This shaft carries magnets, pulley and encoder disc of a servo motor. Positions run rearward from the flange face.

- Pulley: bore 14 H7, 5 mm key 20 mm long, M5 end hole. The shaft ends at -30 mm. The hub must stop short of the motor's spigot at -3 mm.
- Front opening: 15.6 mm, from -3 to -1 mm.
- Front bearing 6002, bore 15 mm, from 1 to 10 mm; a spring pushes it rearward with 89 N.
- Magnets: seats for a 19 mm core, from 16.5 to 70.5 mm.
- Rear bearing 6000, bore 10 mm, from 86.5 to 94.5 mm. It locates the shaft both ways.
- Disc hub: bore 6 mm, starting at 97.5 mm, M3 set screw at 101 mm. A magnet in it starts at 107.6 mm. The hub's position sets the optical gap.

Loads are 284 N belt pull at -23.25 mm, 74 N thrust either way and 3.8 N m, at up to 4,500 rpm. Make 20,000 a year.

Bearings, pulley and disc must run true to each other, so the shaft is one piece of C45, turned from bar and ground between centres. Reliefs 1.3 mm wide let the wheel run out at the shoulders of both bearing seats and the hub.

Belt pull loads the rear bearing with 284 x 28.75 / 85 = 96 N. Bending peaks in the 14.6 mm relief of the front bearing's seat: 96 x 81.8 / 306 = 26 MPa, low for this steel. The keyway is 3 mm deep, 2.5 mm at its sides; the key's straight 15 mm presses on it with (3,800 / 7) / (15 x 2.5) = 14 MPa.

The spring holds the rear shoulder against its bearing. Its 89 N exceeds the 74 N outward thrust, so the circlip in the 9.6 mm groove is only a safeguard.

A pulley that works loose is stopped by a step at -3.5 mm, 0.5 mm ahead of the spigot. That step is only 0.5 mm high, so it has no chamfer. The hub seats on the shoulder at 97.5 mm, which fixes the optical gap without setting. A flat takes its set screw.

The model, in FreeCAD:

```python
"""Shaft."""

import FreeCAD as App
import Part
from FreeCAD import Vector
from math import radians, tan

BAND_Z = 86.5
SPIGOT_H = 3
FRONT_BEARING, FRONT_BEARING_Z = (15, 20.4, 21, 32, 9), 1  # 6002
REAR_BEARING = (10, 15.1, 15.7, 26, 8)  # 6000 NR: without its snap ring it passes the stator's bore
FRONT_SHOULDER = FRONT_BEARING_Z + FRONT_BEARING[4]
REAR_W = REAR_BEARING[4]
STACK_Z = 16.5
STACK_L = 54
STACK_END = STACK_Z + STACK_L
SHAFT_D, SHAFT_L, END_TAP, END_DRILL = 13.99, 30, 8, 11  # keyed shaft 14 h6, M5 end hole
SHOULDER_Z = -SPIGOT_H - 0.5  # stops a slack pulley short of the spigot
KEY_W = 5
KEY_L = 20
KEY_DEPTH = 3
KEY_Z = -18
CORE_D = 19
STUB_D, STUB_Z, STUB_FLAT, STUB_FLAT_L, SHAFT_END, RELIEF_W, RELIEF = 5.99, 97.5, 2.5, 4, 107, 1.3, 0.4
CLIP_Z, CLIP_D, CLIP_W = BAND_Z + REAR_W, 9.6, 1.1  # DIN 471 groove
TIGHT = 0.004
HUB_BORE = 6
HUB_SCREW_Z = 101
PULLEY_BORE = 14
SHAFT_STEPS = [(SHAFT_D, -SHAFT_L, SHOULDER_Z), (FRONT_BEARING[0] + TIGHT, SHOULDER_Z, FRONT_SHOULDER), (18, FRONT_SHOULDER, STACK_Z),
               (CORE_D, STACK_Z, STACK_END), (14, STACK_END, BAND_Z), (REAR_BEARING[0] + TIGHT, BAND_Z, STUB_Z),
               (STUB_D, STUB_Z, SHAFT_END)]
SHAFT_GROOVES = [(FRONT_BEARING[0] - RELIEF, FRONT_SHOULDER - RELIEF_W, RELIEF_W), (REAR_BEARING[0] - RELIEF, BAND_Z, RELIEF_W),
                 (HUB_BORE - RELIEF, STUB_Z, RELIEF_W), (CLIP_D, CLIP_Z, CLIP_W)]
ORIGIN, AXIS_Z = Vector(0, 0, 0), Vector(0, 0, 1)


def half_section(*points):
    """The section of a round piece, from (diameter, z) corners."""
    corners = [Vector(d / 2, 0, z) for d, z in dict.fromkeys(points)]
    return Part.Face(Part.makePolygon(corners + corners[:1]))


def tapped_hole(d, pitch, thread, depth):
    """The room of a blind tapped hole, from z = 0 downward."""
    core = d - pitch
    section = half_section((0, 0), (d, 0), (d, -thread), (core, -thread), (core, -depth), (0, -depth - 0.3 * core))
    return section.revolve(ORIGIN, AXIS_Z, 360)


def shaft_chamfer(z):
    """The step that stops the pulley keeps a square shoulder."""
    return 0 if z == SHOULDER_Z else 0.4


steps = []
for d, start, end in SHAFT_STEPS:
    lead, tail = shaft_chamfer(start) * (start < STACK_Z), shaft_chamfer(end) * (end > STACK_END)  # chamfers face away from the core
    section = half_section((0, start), (d - 2 * lead, start), (d, start + lead), (d, end - tail), (d - 2 * tail, end), (0, end))
    steps.append(section.revolve(ORIGIN, AXIS_Z, 360))
shaft = steps[0].multiFuse(steps[1:]).removeSplitter()

for d, start, width in SHAFT_GROOVES:
    section = half_section((d, start), (CORE_D, start), (CORE_D, start + width), (d, start + width))
    shaft = shaft.cut(section.revolve(ORIGIN, AXIS_Z, 360))

# keyway
x, r = PULLEY_BORE / 2 - KEY_DEPTH, KEY_W / 2
low, high = KEY_Z - KEY_L / 2, KEY_Z + KEY_L / 2
slot = Part.Wire([
    Part.LineSegment(Vector(x, r, low + r), Vector(x, r, high - r)).toShape(),
    Part.Arc(Vector(x, r, high - r), Vector(x, 0, high), Vector(x, -r, high - r)).toShape(),
    Part.LineSegment(Vector(x, -r, high - r), Vector(x, -r, low + r)).toShape(),
    Part.Arc(Vector(x, -r, low + r), Vector(x, 0, low), Vector(x, r, low + r)).toShape(),
])
shaft = shaft.cut(Part.Face(slot).extrude(Vector(KEY_W, 0, 0)))

# flat for the hub's screw
shaft = shaft.cut(Part.makeBox(2, HUB_BORE, STUB_FLAT_L, Vector(STUB_FLAT, -HUB_BORE / 2, HUB_SCREW_Z - STUB_FLAT_L / 2)))

# end hole with its countersink
end_hole = tapped_hole(5, 0.8, END_TAP, END_DRILL)
end_hole.Placement = App.Placement(Vector(0, 0, -SHAFT_L), App.Rotation(Vector(1, 0, 0), 180))
shaft = shaft.cut(end_hole)
shaft = shaft.cut(Part.makeCone(2.8, 0, 2.8 / tan(radians(30)), Vector(0, 0, -SHAFT_L)))

# centre for grinding
centre_depth = 1 / tan(radians(30))
shaft = shaft.cut(Part.makeCone(0, 1, centre_depth, Vector(0, 0, SHAFT_END - centre_depth)))

result = shaft.removeSplitter()
Part.show(result)
```
